This trim closes the gap between a mower's lower shell and its top panel, along both flanks and round the tail. Coordinates: x from the centreline, y from the nose, z from the ground.

| y | shell edge x, z | panel underside z |
|---|---|---|
| 195 | 150, 209 | 240 |
| 300 | 145, 237 | 256 |
| 390 | 138, 257 | 268 |
| 560 | 116, 278 | 283 |
| 664 (tail) | 0, 286 | 291 |

The nose trim ends at y 67, and ahead of y 127 the space above z 218.5 is taken.

Eight 4.2 mm screws rise through shell towers into 9 mm panel bosses, whose tips stop 2.5 mm above the towers. Tower tops: (±121, 168, 227), (±113, 300, 246), (±100, 440, 261.5), (±85, 555, 270.1). No extra screws, please. Full sun; 60,000 a year.

ASA keeps its colour in the sun, and a mould can follow both curved edges in one piece. The result is a U open to the nose, so no joint shows at the tail.

The outer face runs straight from the shell's edge to a line under the panel, 0.4 mm clear of both, so neither neighbour is forced out of place. Where the band is almost flat, a 0.8 mm land blunts its foot, which would otherwise end in a feather edge.

The wall is 4.2 mm measured level. Square to its face that is about 4 mm at the front, but only a little over 2 mm at the foot where the band is almost flat. At the top the wall turns inward into a flange up to 34 mm wide and 3.5 thick, which stiffens it and reaches the screws. Eight cups hang from the flange. Each has a 2.5 mm floor that is clamped between tower and boss, and a 9.8 mm bore that guides the 9 mm boss in. The existing screws therefore hold the band too.

Square cuts leave room for the nose trim and for what lies above z 218.5.

CAD program (FreeCAD, mm):

```python
"""Band."""

import math
import FreeCAD as App
import Part
from FreeCAD import Vector

DRAFT = 1
WALL = 3.5
THIN = 3
CORNER, THIN_CORNER = 1.8, 1.5  # inside radii where walls meet
BIG = (9, 3.36, 4.6)
SHELL_NET = [
    [(0, 19, 120), (0, 19.5, 133), (0, 24, 144), (0, 30, 154), (0, 37, 162), (0, 63, 178), (0, 150, 186)],
    [(152, 21, 120), (152, 21.5, 133), (150, 26, 144), (147, 32, 154), (143, 37, 162), (127, 63, 178), (55, 150, 186)],
    [(202, 49, 120), (199, 53, 139), (191, 60, 155), (170, 67, 163), (158, 76, 173), (143, 90, 184), (68, 152, 188)],
    [(222, 87, 120), (218, 96, 145), (211, 103, 168), (183, 116, 175), (167, 126, 187), (153, 142, 193), (76, 165, 194)],
    [(218, 195, 120), (216, 195, 149), (211, 195, 180), (177, 195, 190), (163, 195, 202), (150, 195, 209), (76, 195, 201)],
    [(218, 224, 120), (216, 224, 152), (210, 224, 185), (186, 224, 200), (162, 224, 209), (149, 224, 217), (76, 224, 206)],
    [(218, 246, 120), (216, 246, 171), (208, 246, 190), (184, 246, 204), (161, 246, 215), (148, 246, 223), (76, 246, 211)],
    [(218.5, 303, 120), (216.5, 303, 190), (203, 302, 201), (179, 300, 216), (157, 300, 228), (145, 300, 237), (76, 300, 221)],
    [(220, 390, 110), (218, 390, 212), (188, 390, 216), (170, 390, 234), (151, 390, 249), (138, 390, 257), (76, 390, 237)],
    [(221, 452, 90), (218.5, 452, 227), (174, 450, 228), (162, 450, 244), (146, 450, 259), (132, 450, 267), (76, 450, 245)],
    [(221, 497, 90), (218, 497, 249), (168, 497, 250), (158, 497, 253), (143, 497, 267), (126, 500, 273), (76, 495, 250)],
    [(221, 568, 90), (218, 570, 250), (162, 568, 251), (150, 562, 256), (137, 560, 275), (116, 560, 278), (76, 540, 255)],
    [(221, 628, 90), (218.5, 631, 216), (154, 630, 221), (143, 622, 242), (132, 615, 279), (108, 605, 281), (76, 575, 260)],
    [(221, 660, 90), (219.5, 664, 166), (150, 666, 178), (134, 658, 228), (123, 655, 282), (98, 641, 283), (68, 590, 262)],
    [(221, 675, 90), (220.5, 673, 122), (144, 677, 146), (112, 674, 224), (97, 671, 284), (74, 661, 285), (52, 592, 262)],
    [(150, 680, 90), (145, 679.5, 116), (90, 679, 146), (58, 677, 224), (50, 674, 285), (42, 664, 286), (28, 592, 262)],
    [(0, 680, 90), (0, 679.5, 116), (0, 679, 146), (0, 677, 224), (0, 674, 285), (0, 664, 286), (0, 592, 262)]]
SHELL_CORNERS = {1: 16, 3: 22, 14: 8}
PANEL_Y, PANEL_Z, PANEL_RISE, PANEL_BOW, PANEL_CROWN = 48, 232, 0.19, 0.000145, 2
FACET_X, FACET_TAPER, FACET_FALL, FACET_TWIST = 106, 0.075, 0.31, 0.00044
BAND_TOP = [(0, 52), (106, 52), (125, 88), (146, 128), (141, 195), (139, 224), (137.5, 246), (134, 300), (126, 390), (120, 450), (114.5, 500), (108, 562), (102, 605), (92, 636), (70, 655), (40, 657), (0, 657)]
BAND_FLANGE, BAND_WALL, BAND_GAP, BAND_LAND, BAND_FRONT, WING_BAY = 34, 4.2, 0.4, 0.8, 67, (127, 218.5)
TOP_SCREWS, TOP_SEAT = [(121, 168), (113, 300), (100, 440), (85, 555)], 14.5


def slope(height, angle=DRAFT):
    return abs(height) * math.tan(math.radians(angle))


def both(places):
    """Each spot and its twin across the centre plane."""
    return [(side * s[0], *s[1:]) for s in places for side in (1, -1) if s[0] or side > 0]


def across(corners, x0, x1):
    """A side view (y, z) drawn straight from x0 to x1."""
    points = [Vector(x0, y, z) for y, z in corners]
    return Part.Face(Part.makePolygon(points + points[:1])).extrude(Vector(x1 - x0, 0, 0))


def peg(d, z0, z1, angle=DRAFT):
    """A round boss or core pin: d across at z0, drafted toward z1."""
    return Part.makeCone(d / 2, d / 2 - slope(z1 - z0, angle), z1 - z0, Vector(0, 0, z0))


def rod(d, z0, z1):
    return Part.makeCylinder(d / 2, z1 - z0, Vector(0, 0, z0))


def up_to(shape, plane):
    """The part of a small shape that lies below a plane."""
    above = Part.makeBox(80, 80, 60, Vector(-40, -40, 0))
    return shape.cut(above.transformed(plane.toMatrix()))


def net(rows):
    return [[Vector(*p) for p in station] for station in rows]


def inset(rows, depth):
    """The net moved into the material by depth."""
    flip = lambda p: Vector(-p.x, p.y, p.z)
    loop = [[flip(p) for p in rows[1]], *rows, [flip(p) for p in rows[-2]]]
    moved = []
    for before, here, after in zip(loop, loop[1:], loop[2:]):
        moved.append([])
        for j, p in enumerate(here):
            ups = [b - a for a, b in zip(here, here[1:])][max(j - 1, 0):j + 1]
            normals = [run.cross(up).normalize() for run in (p - before[j], after[j] - p) for up in ups]
            mean = sum(normals, Vector()).normalize()
            moved[-1].append(p - mean * (depth * len(normals) / sum(n.dot(mean) for n in normals)))
    return moved


def lines(rows):
    return [list(column) for column in zip(*rows)]


def shifted(line, dz):
    return [Vector(p.x, p.y, p.z + dz) for p in line]


def spread(line, by):
    """A line of the net moved outward in plan."""
    return [station[0] for station in inset([[p, p + Vector(0, 0, 1)] for p in line], -by)]


def between(a, b, t):
    return [p + (q - p) * t for p, q in zip(a, b)]


def cove(before, crease, after, reach):
    """Three lines that round off the crease between two others."""
    a, b = ([p + (q - p).normalize() * reach for p, q in zip(crease, line)] for line in (before, after))
    return [a, between(crease, between(a, b, 0.5), 0.5), b]


def fair(line, corners, side):
    """Half of a closed, fair curve along a line; corners gives the stations that turn sharply, with the reach of their rounding."""
    poles = []
    for k, p in enumerate(line):
        if k in (0, len(line) - 1):
            near = Vector(line[1 if k == 0 else -2].x / 3, p.y, p.z)
            poles += [p, near] if k == 0 else [near, p]
        elif k in corners:
            a, b = (p + (q - p) * min(corners[k] / (q - p).Length, 0.4) for q in (line[k - 1], line[k + 1]))
            poles += [a, p, b]
        else:
            poles.append(p)
    knots = [float(k) for k in range(len(poles) - 2)]
    mults = [4] + [1] * (len(knots) - 2) + [4]
    curve = Part.BSplineCurve()
    curve.buildFromPolesMultsKnots([Vector(side * p.x, p.y, p.z) for p in poles], mults, knots, False, 3)
    return Part.Wire([curve.toShape()])


def sheets(strips, corners):
    return [f for side in (1, -1) for strip in strips
            for f in Part.makeLoft([fair(line, corners, side) for line in strip], False, len(strip) == 2, False, 8).Faces]


def sculpted(strips, corners):
    """The solid inside strips that run round the mower. A strip of two lines is ruled, one of more flows."""
    skin = Part.makeCompound(sheets(strips, corners))
    skin.sewShape()
    solid = Part.makeSolid(skin.Shells[0])
    if not solid.isValid():
        solid.fix(1e-7, 1e-7, 1e-3)
    return solid


def chain(*run):
    return [[a, b] for a, b in zip(run, run[1:])]


def top_z(x, y):
    """Height of the top panel's outer face."""
    run = y - PANEL_Y
    ridge, crease = PANEL_Z + PANEL_RISE * run - PANEL_BOW * run ** 2, FACET_X - FACET_TAPER * run
    return ridge - PANEL_CROWN * min(abs(x) / crease, 1) ** 2 - (FACET_FALL - FACET_TWIST * run) * max(abs(x) - crease, 0)


def top_seat(x, y):
    return round(top_z(x, y) - THIN - TOP_SEAT, 1)


def top_plane(x, y, drop):
    normal = Vector(top_z(x - 0.5, y) - top_z(x + 0.5, y), top_z(x, y - 0.5) - top_z(x, y + 0.5), 1)
    return App.Placement(Vector(x, y, top_z(x, y) - drop), App.Rotation(Vector(0, 0, 1), normal))


def band_lines():
    """Foot, top and flange edge of the band's outer face."""
    top = [Vector(x, y, 0) for x, y in BAND_TOP]
    edge = [Vector(p.x - BAND_FLANGE * min(p.x / BAND_TOP[-4][0], 1), min(max(p.y, 80), 620 + p.y / 100), 0) for p in top]
    return [shifted(lines(net(SHELL_NET))[-2], BAND_GAP), *([Vector(p.x, p.y, top_z(p.x, p.y) - THIN - BAND_GAP) for p in line] for line in (top, edge))]


def band_bays():
    """Room for the nose trim, and for what lies above z 218.5 ahead of y 127."""
    return [across([(0, 150), (BAND_FRONT + 0.8, 150), (BAND_FRONT - 0.6, 260), (0, 260)], -200, 200),
            across([(-5, WING_BAY[1]), WING_BAY, (WING_BAY[0] + 3, 270), (-5, 270)], -210, 210)]


foot, top, edge = band_lines()
inner_top = [Vector(p.x, p.y, top_z(p.x, p.y) - THIN - BAND_GAP - WALL) for p in spread(top, -BAND_WALL)]
inner_foot = [Vector(q.x, p.y + 1.5 if p.y < BAND_FRONT else q.y, q.z) for p, q in zip(foot, spread(foot, -BAND_WALL))]
inner_edge = shifted(spread(edge, 0.1), -WALL)
nook = cove(inner_edge, inner_top, inner_foot, CORNER)
land = shifted(spread(foot, -0.1), BAND_LAND)  # it blunts the foot where the band lies flat

band = sculpted([*chain(foot, land, top, edge, inner_edge, nook[0]), nook, *chain(nook[-1], inner_foot, foot)], SHELL_CORNERS)
band = band.cut(band_bays())

cups = [(Vector(x, y, top_seat(x, y)), top_plane(x, y, THIN + 2)) for x, y in both(TOP_SCREWS)]
band = band.fuse([up_to(peg(15, 0, 24, -DRAFT).translated(place), plane) for place, plane in cups])

# the rims where the cups meet the underside of the flange
rims = [e for e in band.Edges
        if any(all(math.hypot(v.X - place.x, v.Y - place.y) < 9 and v.Z > place.z + 1 for v in e.Vertexes)
               for place, _ in cups)]
band = band.makeFillet(THIN_CORNER, rims)

bore = peg(9.8, 2.5, 26, -DRAFT).fuse(rod(BIG[2], -1, 3))
band = band.cut([bore.translated(place) for place, _ in cups])

result = band
Part.show(result)
```
